Technicians release a hot-plug module by pushing this touch piece sideways with the thumb. It sits on the end of a steel latch arm.

Datum: middle of the piece's front face, in the strip's mid-plane; x toward the handle, y rearward, z up; mm.

1. The arm's tongue is 0.8 thick and spans x ±2.3. Its left 2.6 is a stiff blade ending at y 11.45. On the right a 1 mm prong runs to y 13.25, with a barb 0.6 proud from y 11.55.
2. Pushes on from the rear without tools and stays on.
3. Thumb force up to 20 N toward +x; the piece swings up to 5.6 that way, and the handle's leg stands at x 11.7.
4. A mains inlet lies 3.6 below the datum, the module's top 4.0 above.
5. Visible as the release, with its direction marked; exhaust air to 60 °C; flame-retardant.
6. Yearly need: 300,000.

PC-ABS V0, moulded in red, gives colour and flame rating without painting. The body is 9 wide, 13.5 long and 3.6 high. At full swing its edge stays at least 1.6 mm to the left of the handle's leg, and its underside 1.8 above the inlet.

A raised rim along the left side, 1.6 thick and reaching 2.8 above the mid-plane, gives the thumb more face. An arrow 0.3 deep shows the way to push.

The tongue enters a slot 4.7 × 0.9 with 0.05 play on each side, 11.5 deep, so the blade meets its end. The slot's left wall drives the blade and not the thin prong. Behind the slot a pocket, open below and to the rear, lets the barb spring out and hold.

The tool parts in the middle plane with 1° draft. One slide forms the slot, which is open underneath by 2.6 mm, and shuts on the core of the pocket.

CAD program (CadQuery, mm):

```python
"""Latch cap."""

import cadquery as cq

LEAF_T = 0.8
TONGUE_X = (10.8, 15.4)
CAP_AT, CAP_W, CAP_L, CAP_H, CAP_RIM = (13.1, 204), 9, 13.5, 3.6, (1.6, 2.8)
CAP_GRIP = 11.5
BARB = 0.6
CAP_PLAY = 0.05
PRONG = 1
DRAFT = 1


def cap_slot():
    """The T-slot that the latch's tongue slides into, until its blade meets the end."""
    return (
        cq.Workplane("XZ")
        .rect(TONGUE_X[1] - TONGUE_X[0] + 2 * CAP_PLAY, LEAF_T + 2 * CAP_PLAY)
        .extrude(-CAP_GRIP)
        .moveTo(0, -CAP_H / 2)
        .rect(2.6, CAP_H)
        .extrude(-CAP_GRIP)
    )


def cap_pocket():
    """The room that the barb springs out into, open underneath and behind."""
    return (
        cq.Workplane("XY")
        .box(PRONG + 3 * BARB, CAP_L - CAP_GRIP, CAP_H, centered=(True, False, False))
        .translate((TONGUE_X[1] - CAP_AT[0] - PRONG / 2, CAP_GRIP, LEAF_T / 2 + CAP_PLAY - CAP_H))
    )


half = CAP_W / 2
outline = (
    cq.Sketch()
    .rect(CAP_W, CAP_L)
    .vertices("<X")
    .fillet(0.5)
    .reset()
    .vertices(">X")
    .fillet(2.5)
    .reset()
)
cap = (
    cq.Workplane("XY", origin=(0, CAP_L / 2, 0))
    .placeSketch(outline)
    .extrude(CAP_H / 2, taper=DRAFT)
    .mirror("XY", union=True)
)

# the face that the thumb presses
rim = (
    cq.Workplane("XY", origin=(CAP_RIM[0] / 2 - half, CAP_L / 2, 0))
    .placeSketch(cq.Sketch().rect(CAP_RIM[0], CAP_L).vertices().fillet(0.5).reset())
    .extrude(CAP_RIM[1], taper=DRAFT)
)

# arrow
arrow = cq.Workplane("XY", origin=(0, CAP_L / 2, CAP_H / 2)).polygon(3, 2 * 3).extrude(-0.3)

result = cap.union(rim).cut(arrow).cut(cap_slot()).cut(cap_pocket())
```
